- The face to which a robot's tools are screwed. Distances are outward from the last reducer's output face.
- Output: 14 mm centre bore, eight M5 threads on a 35 mm circle and, on the same circle midway between two of them, a hole for half of a diamond pin, 4 mm thick and 12 mm long. An O-ring in the output's face, 18 mm inside, seals against this part.
- A lip seal, 48 mm inside, runs on this part from 2 to 10 mm. The fixed ring that holds it ends at 11 mm and is 70 mm across.
- Tool face at 26 mm: eight M8 screws and one 8 mm pin on an 80 mm circle, the pin midway between two screws; a 12 mm centre pin.
- A 6 mm slot in the wrist marks the last axis's zero. A gauge key reaches from it to a slot in this part's rim, opposite the tool pin.
- 30 kg load, 50 mm beyond the face; 96 N m peak torque.
- Tools are changed often. Grinding dust and splashes outside, grease inside. 400 a year.

A seal lip rubs on this part and its threads are used again and again, so I turn it from C45 and not from aluminium. As turned, C45 has only about 200 HB, while a lip wants at least 45 HRC under it, and 55 HRC where dust gets in. So the hub's 48 mm seal track is induction-hardened to at least 55 HRC, about 1 mm deep, and plunge-ground to Ra 0.2 to 0.8. Only 3.75 mm of steel lies between the track and the holes for the M5 screws, so these are drilled after hardening.

A 48 mm hub carries the seal. Past the fixed ring it widens to a disc, 100 mm across and 13 mm thick, with a 2 mm gap behind it. The M8 threads go through all 13 mm. A 14 mm spigot centres the hub on the reducer.

Eight M5 screws sit inside the hub. Even at 7 kN each they hold 8 × 7000 × 0.12 × 0.0175 = 118 N m by friction, above the 96 N m peak. Their heads are sunk 6 mm, so the tool lies flat.

The 12 mm centre hole is blind, 10 mm deep, so no dirt reaches the grease. The part is blackened.

The part in FreeCAD (millimetres):

```python
"""Tool flange. z runs outward from the wrist's centre; the reducer's output face lies at z = 116."""

import math
import FreeCAD as App
import Part
from FreeCAD import Vector

TOOL_OUT = 142  # wrist centre to the tool face
PLAY = 0.04  # off a spigot's diameter
CLEAR = {3: 3.4, 4: 4.5, 5: 5.5, 6: 6.6, 8: 9, 10: 11, 12: 13.5}
CENTRE = (0, 0)
UP = Vector(0, 0, 1)
DOWN = Vector(0, 0, -1)


def polar(r, angle):
    return (r * math.cos(math.radians(angle)), r * math.sin(math.radians(angle)))


def ring(pcd, count, start=0):
    return [polar(pcd / 2, start + 360 * k / count) for k in range(count)]


def passing(spot, d, bottom):
    """A hole from the tool face out through the level at bottom."""
    return Part.makeCylinder(d / 2, TOOL_OUT - bottom + 1.5, Vector(spot[0], spot[1], bottom - 1))


def blind(spot, at, d, drilled, way):
    """A hole drilled along way, with the drill's tip at its end."""
    mouth = Vector(spot[0], spot[1], at)
    wall = Part.makeCylinder(d / 2, drilled + 0.5, mouth - way * 0.5, way)
    tip = Part.makeCone(d / 2, 0, d / 2 * math.tan(math.radians(20)), mouth + way * drilled, way)
    return wall.fuse(tip)


ZERO_KEY = 6
SMALL_DOWEL = (4, 12)

# The reducer
FACE = 116
HUB = 48
PILOT = 14
OUT_HOLES = ring(35, 8, 22.5)
OUT_PIN = (17.5, 0)

# the maker's own face: eight M8, an 8 H7 pin and a blind 12 H7 centre; ISO 9409 tools go on by an adapter
TOOL_D = 100
TOOL_THICK = 13
TOOL_CENTRE = 12
TOOL_PCD = 80

# The hub is the lip seal's track: induction-hardened to at least 55 HRC, about 1 deep, before drilling, and plunge-ground to Ra 0.2 to 0.8
pilot_r = (PILOT - PLAY) / 2
hub_r = HUB / 2
tool_r = TOOL_D / 2
tool_back = TOOL_OUT - TOOL_THICK
profile = [
    (0, FACE - 3),
    (pilot_r - 0.5, FACE - 3),
    (pilot_r, FACE - 2.5),
    (pilot_r, FACE),
    (hub_r - 1, FACE),
    (hub_r, FACE + 1),
    (hub_r, tool_back),
    (tool_r - 0.8, tool_back),
    (tool_r, tool_back + 0.8),
    (tool_r, TOOL_OUT - 0.8),
    (tool_r - 0.8, TOOL_OUT),
    (0, TOOL_OUT),
]
points = [Vector(r, 0, z) for r, z in profile]
piece = Part.Face(Part.makePolygon(points + points[:1])).revolve(Vector(0, 0, 0), UP, 360)

cuts = []

# to the reducer
for spot in OUT_HOLES:
    hole = passing(spot, CLEAR[5], FACE)
    sink = Part.makeCylinder(9.5 / 2, 6.5, Vector(spot[0], spot[1], TOOL_OUT - 6))
    cuts.append(hole.fuse(sink))

# tool screws
for spot in ring(TOOL_PCD, 8, 22.5):
    cuts.append(passing(spot, 8, tool_back))

# tool pin
cuts.append(passing((0, TOOL_PCD / 2), 8, tool_back))

# tool centre
cuts.append(blind(CENTRE, TOOL_OUT, TOOL_CENTRE, 11, DOWN))

# J6 zero mark: one of two slots that take one gauge key when the axis stands at its zero
cuts.append(Part.makeCylinder(ZERO_KEY / 2, TOOL_THICK + 1, Vector(0, -tool_r - 0.5, tool_back - 0.5)))

# A blind H7 hole for half of a clocking dowel
cuts.append(blind(OUT_PIN, FACE, SMALL_DOWEL[0], SMALL_DOWEL[1] / 2 + 1.5, UP))

result = piece.cut(cuts)
Part.show(result)
```
